- Distributes purge gas at 172 to 207 kPa from one supply to three solenoid valves, and leads each valve's output to a tube.
- Datum: the bay's floor, and the centre of the middle valve seen from above; x along each valve, y along the row.
- Valves: 22 × 10 mm footprint, sealed by their own gaskets on a flat face. Inlet at x −3.5, outlet at x 2.5, M2 × 10 screws at x ±8.5 through a 6 mm foot.
- Fittings: M5 with captive gaskets and 4 mm of thread, 7 mm across flats. The supply comes from +y; the three tubes leave towards +x.
- Studs: M3, at x 7, y ±23.5, standing 23.5 mm above the floor.
- Clean, dry gas inside; possible drips outside.
- 300 a year.

Three valves on one supply would otherwise need tees and their joints. One milled block has a flat face for the gaskets and all the ways drilled inside. Aluminium 6061-T6 suits dry gas.

The valves are 10 mm wide, and I space them 12 mm apart, which also clears the 7 mm fittings. A 4.2 mm gallery runs 42 mm in from the supply end, below the valves' inlets, and stops blind past the last one. Three outlet bores come in from the side at the same height, 6 mm above the base, and end 2.9 mm short of the gallery. Drillings of 2 mm from the top join each valve to both. No bore needs a plug, since each mouth takes a fitting or lies under a valve.

The block is 26 × 56 × 18 mm. At that height the M2 threads end about 3 mm above the outlet bores, and the studs still have room for their nuts. Two 3.4 mm holes take the studs beyond the outer valves.

The model, in CadQuery:

```python
"""Gas manifold. One gallery feeds three valves: sleeve, transfer and water bottle."""

import cadquery as cq

GAS_H = 18
GAS_STATIONS, GALLERY_X, GALLERY_Z = (-12, 0, 12), -3.5, 6
THREADS = {2: (0.4, 2.4), 2.5: (0.45, 2.9), 3: (0.5, 3.4), 4: (0.7, 4.5), 5: (0.8, 5.5), 6: (1, 6.6), 8: (1.25, 9)}
PORT_D = 5
PORT_CORE = 4.2
GAS_HOLES = [(7, y) for y in (-23.5, 23.5)]
GAS_VALVE_HOLES = [(x, y) for y in GAS_STATIONS for x in (-8.5, 8.5)]


def tapped(work, places, d, depth):
    """Blind threads, drilled two pitches deeper."""
    pitch = THREADS[d][0]
    return (
        work.pushPoints(places).hole(d, depth)
        .pushPoints(places).hole(d - pitch, depth + 2 * pitch)
    )


GAS_SIZE, GALLERY_L, OUTLET_X, GAS_WAY, GAS_THREAD = (26, 56), 42, 2.5, 2, 5.5
GAS_INLET = [(GALLERY_Z, GALLERY_X)]
GAS_OUTLETS, OUTLET_L = [(y, GALLERY_Z) for y in GAS_STATIONS], GAS_SIZE[0] / 2 - OUTLET_X + 1
GAS_WAYS = [(x, y) for x in (GALLERY_X, OUTLET_X) for y in GAS_STATIONS]

rear = cq.Workplane("ZX", origin=(0, GAS_SIZE[1] / 2, 0))
right = cq.Workplane("YZ", origin=(GAS_SIZE[0] / 2, 0, 0))
top = cq.Workplane("XY", origin=(0, 0, GAS_H))

manifold = (
    cq.Workplane("XY")
    .box(*GAS_SIZE, GAS_H, centered=(True, True, False))
    .copyWorkplane(rear)
    .pushPoints(GAS_INLET).hole(PORT_CORE, GALLERY_L)
    .pushPoints(GAS_INLET).hole(PORT_D, GAS_THREAD)
    .copyWorkplane(right)
    .pushPoints(GAS_OUTLETS).hole(PORT_CORE, OUTLET_L)
    .pushPoints(GAS_OUTLETS).hole(PORT_D, GAS_THREAD)
    .copyWorkplane(top)
    .pushPoints(GAS_WAYS).hole(GAS_WAY, GAS_H - GALLERY_Z)
)
manifold = tapped(manifold, GAS_VALVE_HOLES, 2, GAS_THREAD)
manifold = manifold.pushPoints(GAS_HOLES).hole(THREADS[3][1])

result = manifold
```
